Behind the left flank of a sweeping robot sits an actuator that needs service. Design the door over its opening.

Points are (y rearward, z above the floor), mm, on a flat panel that leans inward by 0.09 per mm of height.

- The panel has a recess 3 deep. Its sides run from (−108, 158) to (−95, 265) and from (73, 144) to (59, 265). Another cover begins at z 266.
- The panel's lower edge, to be continued by the door: (−108, 158), (−59, 164), (17, 144), then level.
- A tyre of Ø170 turns at (130, 85).
- Three rubber grommets with 5.4 bores sit in the recess floor at (−88, 188), (−60, 248) and (24, 248).
- A finger notch is cut through the recess floor from the panel's lower edge up to z 169, between y −99 and −69.
- It comes off by hand, without tools, and lies flush.

A door that hands pull off needs no hinge or latch when three grommets are there to grip it. So it is a flat plate with three pegs, moulded in one piece in PC-ABS.

The plate is 3 mm thick, to fill the recess and lie flush, and its edge stays 1 mm inside the recess. Its lower edge follows the panel's, and hangs about 8 mm over the finger notch, so a finger gets behind the plate and pulls it off. The rear corner is cut on a 96 mm radius about the axle, 11 mm clear of the tyre.

The pegs are 6 mm at the tip, so the 5.4 mm bores grip by 0.6, and they thicken slightly toward the plate for draft. They reach 13 mm in from the outer face, through the grommets. Each has a 3 mm bore, 10 deep, which leaves a 1.5 mm wall; solid pegs would leave sink marks on the visible face. Pegs and edges all run straight out of the robot, so the mould opens without slides.

The model, in CadQuery:

```python
"""Door left."""

import cadquery as cq

WHEEL_D = 170
AXLE_Y = 130
AXLE_Z = WHEEL_D / 2
WALL = 3
SILL_X, SILL_Z, LEAN = 286, 150, 0.09  # the flank: half width, at this height, and its slope
FLANK = cq.Plane(origin=(SILL_X, 0, SILL_Z), xDir=(0, 1, 0), normal=(1, 0, LEAN))
DOOR_PEGS = [(-88, 188), (-60, 248), (24, 248)]
PEG_D = 6
ARCH_R = 96
DOOR_TOP = 265
SILL = [(-59, 164), (17, 144), (72, 144)]
DOOR = [(-107, 158), *SILL, (58, DOOR_TOP), (-94, DOOR_TOP)]


def flank(y, z):
    """A point of the flat, leaning side."""
    return SILL_X - LEAN * (z - SILL_Z), y, z


def side(x, y=0, z=0):
    """The plane at x, drawn in y and z."""
    return cq.Workplane("YZ", origin=(x, y, z))


def flank_plate(corners):
    slab = cq.Workplane(FLANK).rect(600, 600).extrude(-WALL)
    return side(240).polyline(corners).close().extrude(80).intersect(slab)


def make_door_left():
    arch = side(200, AXLE_Y, AXLE_Z).circle(ARCH_R).extrude(120)
    door = flank_plate(DOOR).cut(arch)
    for peg in DOOR_PEGS:
        tip = side(flank(*peg)[0] - 13, *peg)
        door = door.union(tip.circle(PEG_D / 2).extrude(11.5, taper=-0.75))
        door = door.cut(tip.circle(PEG_D / 4).extrude(10))
    return door


result = make_door_left()
```
